Design the bracket that holds the right jaw servo of an animatronic head beside its spine, and also carries the skull shell. We build five heads a year.

Datum: top front edge, on the head's centre plane; x back, y right, z up.

- **Spine:** flat face at y 26. M4 screws come through it at x 17, z −6, −37 and −68, and 3 mm dowels at z −26 and −57. A driver for the far side's screws passes at z −15, −46 and −77.
- **Servo:** shaft along x at y 52.5, z −24.5. Case 32 wide, reaching 49.5 below the shaft, and above it 11 at the edges and 15 in the middle. Its ears bear at x 6.5, with M4 at y 41.3 and 63.7, z −4.5 and −79.5.
- **Shaft support:** lies on x 0 and shares the upper two screws.
- **Shell, M3 at x 3.25:** from above at y 51, z 0; from the side at z −13 (y 70.8), −47 and −71 (y 76.5).

Stall: 4.1 N m, with 280 N across the shaft.

The servo's ears and the shaft support fix two parallel faces 6.5 mm apart, and the spine needs a third face square to them. I mill an angle from one block of 6061-T6, because a folded bracket wouldn't hold the shaft parallel to the spine's face. The foot is also 6.5 mm thick and runs 26.5 mm back, so the screws at x 17 sit well inside it. A 4 mm radius in the corner suits the end mill and stiffens the angle.

The window follows the servo's case with 0.2 mm to spare at the sides. The upper servo holes are clear, so those screws reach the support; the lower two are tapped. Dowel holes are reamed for a slip fit.

The shell's side screws are tapped through the rim into the window. At the top one the rim is only about 3 mm thick on the screw's axis, or six turns of M3, which is enough for a light shell.

CAD program (FreeCAD, mm):

```python
"""Right cheek bracket."""

import math

import FreeCAD as App
import Part
from FreeCAD import Vector

LEFT, RIGHT = -1, 1
PLATE = 3
CLEAR = {2.2: 2.4, 3: 3.4, 4: 4.5}
PITCH = {2: 0.4, 3: 0.5, 4: 0.7}
LEAD_IN = 0.3
DOWEL = 3  # ISO 2338
DOWEL_SLIP = DOWEL + 0.02
INNER = 23
OUTER = INNER + PLATE
FOOT_X = 17
FOOT_Z = {RIGHT: (-6, -37, -68), LEFT: (-15, -46, -77)}  # staggered, so that a driver passes the other side
FOOT_HOLES = sorted(FOOT_Z[LEFT] + FOOT_Z[RIGHT])
FRAME_DOWELS = (-26, -57)  # reamed through the spine and this bracket together
CHEEK_H = 83.5
CHEEK_T, CHEEK_FOOT, CHEEK_FILLET = 6.5, 26.5, 4
CHEEK_NECK, CHEEK_Y, CHEEK_CORNER = 70.8, 76.5, 11
SHELL_HOLES, SHELL_TOP_Y = (-13, -47, -71), 51
SERVO_Y, SERVO_Z = 52.5, -24.5
GIANT_W = 32
GIANT_L = 65
GIANT_END = 15.5
GIANT_CROWN = 4.5
GIANT_HOLES_Y, GIANT_HOLES_Z = (SERVO_Y - 11.2, SERVO_Y + 11.2), (-4.5, -79.5)


def outline(corners):
    """A face through corners (x, y, radius)."""
    points = [Vector(x, y, 0) for x, y, _ in corners]
    bends = []
    for i, (x, y, radius) in enumerate(corners):
        p = points[i]
        if not radius:
            bends.append((p, p, p))
            continue
        back = (points[i - 1] - p).normalize()
        ahead = (points[(i + 1) % len(points)] - p).normalize()
        half = back.getAngle(ahead) / 2
        reach = radius / math.tan(half)
        middle = p + (back + ahead).normalize() * (radius / math.sin(half) - radius)
        bends.append((p + back * reach, middle, p + ahead * reach))
    edges = []
    for i, (start, middle, end) in enumerate(bends):
        edges.append(Part.LineSegment(bends[i - 1][2], start).toShape())
        if corners[i][2]:
            edges.append(Part.Arc(start, middle, end).toShape())
    return Part.Face(Part.Wire(edges))


def on_yz(face, y=0, z=0):
    """The face laid in the YZ plane, its x along y and its y along z."""
    turn = App.Placement(Vector(0, y, z), App.Rotation(Vector(1, 1, 1), 120))
    return face.transformed(turn.toMatrix())


def hole(d, depth, mouth, way):
    """A drill from the mouth inwards, against the outward direction."""
    return Part.makeCylinder(d / 2, depth, mouth, way * -1)


def tapped(d, depth, mouth, way):
    """A blind thread, with the tap drill three pitches deeper."""
    return hole(d, depth, mouth, way).fuse(hole(d - PITCH[d], depth + 3 * PITCH[d], mouth, way))


def reamed(d, depth, mouth, way):
    lead_in = Part.makeCone(d / 2 + LEAD_IN, d / 2, LEAD_IN, mouth, way * -1)
    return hole(d, depth, mouth, way).fuse(lead_in)


def giant_outline(gap=0.0):
    """The case of a jaw servo seen along its shaft."""
    half, top = GIANT_W / 2 + gap, GIANT_END + gap
    return outline([(-half, top - GIANT_CROWN, 3), (-half, GIANT_END - GIANT_L - 5 * gap, 3), (half, GIANT_END - GIANT_L - 5 * gap, 3),
                    (half, top - GIANT_CROWN, 3), (0, top + 2, 30)])


def shell_holes():
    """Tapped holes in a cheek bracket's rim, for the skull shell: mouth, outward direction, depth (None: into the window)."""
    x = CHEEK_T / 2
    return [(Vector(x, SHELL_TOP_Y, 0), Vector(0, 0, 1), 5),
            *[(Vector(x, CHEEK_NECK if k == 0 else CHEEK_Y, z), Vector(0, 1, 0), None) for k, z in enumerate(SHELL_HOLES)]]


def make_right_cheek_bracket():
    bracket = on_yz(outline([(OUTER, 0, 0), (OUTER, -CHEEK_H, 0), (CHEEK_Y, -CHEEK_H, 0.5), (CHEEK_Y, -41, 25),
                             (CHEEK_NECK, -25, 25), (CHEEK_NECK, 0, CHEEK_CORNER)])).extrude(Vector(CHEEK_FOOT, 0, 0))
    bracket = bracket.cut(outline([(CHEEK_T, OUTER + CHEEK_T, CHEEK_FILLET), (40, OUTER + CHEEK_T, 0), (40, 90, 0), (CHEEK_T, 90, 0)])
                          .extrude(Vector(0, 0, -CHEEK_H)))
    bracket = bracket.cut(on_yz(giant_outline(0.2), SERVO_Y, SERVO_Z).extrude(Vector(CHEEK_FOOT, 0, 0)))
    for z, d in zip(GIANT_HOLES_Z, (CLEAR[4], 4)):
        for y in GIANT_HOLES_Y:
            bracket = bracket.cut(hole(d, CHEEK_T, Vector(0, y, z), Vector(-1, 0, 0)))
    for z in FOOT_HOLES:
        bracket = bracket.cut(hole(4, CHEEK_T, Vector(FOOT_X, OUTER, z), Vector(0, -1, 0)))
    for z in FRAME_DOWELS:
        bracket = bracket.cut(reamed(DOWEL_SLIP, CHEEK_T, Vector(FOOT_X, OUTER, z), Vector(0, -1, 0)))
    for mouth, way, depth in shell_holes():
        bracket = bracket.cut(tapped(3, depth, mouth, way) if depth else hole(3, mouth.y - SERVO_Y, mouth, way))
    return bracket.removeSplitter()


result = make_right_cheek_bracket()
Part.show(result)
```
